Design the cover that closes the underside of a micro servo, supports its circuit board and grips its lead. It carries no drive load and is used dry.

Datum: centre of the seam with the body, z up, x toward the motor. The body's outline there is 23.45 × 9.25 mm with 1.0 mm corners. Four M1 × 8 screws with 1.85 mm heads come from below at x ±10.55, y ±3.45, and need 4 mm of thread in the body.

The board is 18.8 × 7.5 × 0.8 mm, with its top at z −1.75. Four 0.9 mm square pegs on the body hold it down at x −9.05 and 4.4, y ±3.48. Keep 1.1 mm free below it for components.

The lead, three 1.1 mm cores side by side, leaves at the seam through the −x end, 25° aslant. Nothing may go below z −7. Quantity: 200,000 a year.

With no drive load, plain PA6 is enough, with walls and floor of 0.65 mm. The cover is 4.4 mm deep, which leaves 1.2 mm between the board and the floor.

Four ledges rise from the floor under the body's pegs. They stop 0.05 mm short of the board, so the board is caught when the screws are driven, without being bent. The ledges run into the side walls.

The lead's notch is 4.2 mm wide, because three cores at 25° take 3.3 / cos 25° = 3.6 mm and shift sideways by 0.65 × tan 25° = 0.3 mm on their way through the wall, 3.9 mm in all. It is 0.9 mm high and squeezes the 1.1 mm insulation by 0.2 mm, so that a light tug doesn't reach the solder joints.

Screw heads sink 0.4 mm into the corners, which gives the 4 mm of thread asked for. The outside and the main pocket have 0.6° of draft for an injection mould that opens straight, and the screw holes are moulded in.

The part in CadQuery (millimetres):

```python
"""Bottom cover. Origin: middle of the lower seam. DECK_Z, MOTOR_Z and BOARD_Z are measured from the body's upper seam, BODY_H higher."""

import math
import cadquery as cq

CASE_L, CASE_W, CASE_R = 23.2, 9.0, 0.9
BOTTOM_H = 4.4
BODY_H = 12.0
WALL, TRAY_WALL = 0.8, 0.65  # the glass-filled body and top cover, and the unloaded bottom cover
DRAFT = 0.6
SLOPE = math.tan(math.radians(DRAFT))
BODY_FLARE = BODY_H * SLOPE
EDGE_R = 0.2
FLOOR_R = 0.2
SLIP = 0.05  # play a side at lips, pegs and glued seats
SCREW_X, SCREW_Y = 10.55, 3.45
HEAD_D = 1.85
HEAD_SEAT = 0.4
CLEAR_D = 1.1
BOSS_R = 1.0
PEG = 0.9  # square pegs that locate the bottom cover
PEG_X = [BOSS_R + SLIP + PEG / 2 - SCREW_X, 4.4]  # one pair against the screw bosses, one short of the motor
CORNERS = [(sx, sy) for sx in (-1, 1) for sy in (-1, 1)]
SCREWS = [(sx * SCREW_X, sy * SCREW_Y) for sx, sy in CORNERS]
DECK_Z = -0.8
MOTOR_L = 12.0
MOTOR_Z = DECK_Z - WALL
BOARD_T = 0.8
MOTOR_GAP, BOARD_PLAY = 0.15, 0.05  # over the board and over its ledges
BOARD_Z = MOTOR_Z - MOTOR_L - MOTOR_GAP  # its upper face; the bridge stands on it, the other parts hang below
NOTCH_W = 4.2
NOTCH_H = 0.9


def rounded_rects(points, length, width, radius):
    return cq.Sketch().push(points).rect(length, width).reset().vertices().fillet(radius)


def corner_blocks(radius, grow=0.0):
    """The four corners, each out from a round of this radius about its screw."""
    size = 4 * radius + 2 * grow
    points = [(sx * (SCREW_X + radius), sy * (SCREW_Y + radius)) for sx, sy in CORNERS]
    return rounded_rects(points, size, size, radius + grow)


def room(flare, wall, depth):
    """The inside of the case, between its walls and screw bosses, narrowing downwards and rounded at the floor."""
    bosses = (
        cq.Workplane("XY", origin=(0, 0, -depth))
        .placeSketch(corner_blocks(BOSS_R, depth * SLOPE))
        .extrude(depth, taper=DRAFT)
    )
    return (
        cq.Workplane("XY")
        .workplane(invert=True)
        .rect(CASE_L - 2 * (wall - flare), CASE_W - 2 * (wall - flare))
        .extrude(depth, taper=DRAFT)
        .cut(bosses)
        .faces("<Z")
        .edges()
        .fillet(FLOOR_R)
    )


def peg_outline(flare=0.0, into_wall=0.0):
    """Four pegs along the side walls; into_wall widens them into the walls and the screw bosses."""
    y = CASE_W / 2 - TRAY_WALL + flare - SLIP - (PEG - into_wall) / 2
    points = [(x - into_wall / 2, side * y) for x in PEG_X for side in (-1, 1)]
    return rounded_rects(points, PEG + into_wall, PEG + into_wall, FLOOR_R)


floor = TRAY_WALL - BOTTOM_H
cover = (
    cq.Workplane("XY")
    .workplane(invert=True)
    .placeSketch(rounded_rects([(0, 0)], CASE_L + 2 * BODY_FLARE, CASE_W + 2 * BODY_FLARE, CASE_R + BODY_FLARE))
    .extrude(BOTTOM_H, taper=DRAFT)
    .faces("<Z")
    .edges()
    .fillet(EDGE_R)
)
head_seats = (
    cq.Workplane("XY", origin=(0, 0, -BOTTOM_H))
    .placeSketch(corner_blocks(HEAD_D / 2 + 0.05))
    .extrude(HEAD_SEAT)
)
cover = cover.cut(head_seats).cut(room(BODY_FLARE, TRAY_WALL, -floor))

# ledges that carry the board under the body's pegs
ledges = (
    cq.Workplane("XY", origin=(0, 0, floor))
    .placeSketch(peg_outline(BODY_FLARE, 0.3))
    .extrude(BODY_H + BOARD_Z - BOARD_T - BOARD_PLAY - floor)
)
cover = cover.union(ledges)

# notch that grips the lead
notch = cq.Workplane("XY").center(-CASE_L / 2, 0).rect(4 * TRAY_WALL, NOTCH_W).extrude(-NOTCH_H)
screw_holes = cq.Workplane("XY").pushPoints(SCREWS).circle(CLEAR_D / 2).extrude(-BOTTOM_H)

result = cover.cut(notch).cut(screw_holes)
```
